Between a gate valve's housing and its bonnet we need a static seal for 1e-10 mbar. Rubber cords elsewhere already let through as much air as we can accept, and the joint is baked at 200 °C.

From the centre of the joint:

- The housing's end face is ground steel, 68 × 142 mm. Its opening is 22 × 128 mm, and roller grooves lengthen it to 132 mm at the middle. The mechanism slides in through the seal.
- The bonnet has a ridge 0.6 mm wide and 0.2 mm high, on a 25 × 136 mm line with 4 mm corners.
- Ten M8 screws pass at ±21.5 mm across and 0, ±48 and ±64 mm along. They give 125 kN in all.
- Two 4 mm dowels stand at (-24, 24) and (24, -30) mm, across and along.

The faces should bear flat once tightened. Each new valve takes one, so 1,000 a year, plus one for every later opening.

Soft copper lets no air through and bears the bake, so the seal is a flat sheet of OFHC copper into which the ridge sinks. At 200 N/mm the ridge presses with 200 / 0.6 = 333 MPa, enough to make soft copper flow. Its 315 mm line needs 63 kN, half of what the screws give.

The sheet is 0.5 mm thick. The 0.2 mm ridge buries itself fully and leaves 0.3 mm of copper under it.

The window is 23 × 133 mm, at least 0.5 mm clear of the opening and grooves all round, yet inside the ridge. The outside, 66 × 140 mm, reaches past the screws. The bonnet then bears on copper on both sides of each screw and does not tilt over the ridge.

Screw holes are 9 mm. The two dowel holes, 4.2 mm, hang the sheet in place during assembly. It is laser-cut, then silvered to keep the copper from oxidising in the bake.

The model, in OpenSCAD:

```openscad
// Bonnet seal.

$fn = 96;

CLEAR = 9;  // M8
GASKET = [66, 140, 3];  // width, height, corner
GASKET_WINDOW = [23, 133, 2.5];
GASKET_T = 0.5;
BONNET_SCREWS = [for (y = [-21.5, 21.5], z = [-64, -48, 0, 48, 64]) [y, z]];
DOWEL = 4;
DOWELS = [[-24, 24], [24, -30]];

module rectangle_rounded(size) {
    offset(r = size[2])
        square([size[0] - 2 * size[2], size[1] - 2 * size[2]], center = true);
}

module holes(d, places) {
    for (place = places)
        translate(place)
            circle(d = d);
}

linear_extrude(height = GASKET_T)
    difference() {
        rectangle_rounded(GASKET);
        rectangle_rounded(GASKET_WINDOW);
        holes(CLEAR, BONNET_SCREWS);
        holes(DOWEL + 0.2, DOWELS);
    }
```
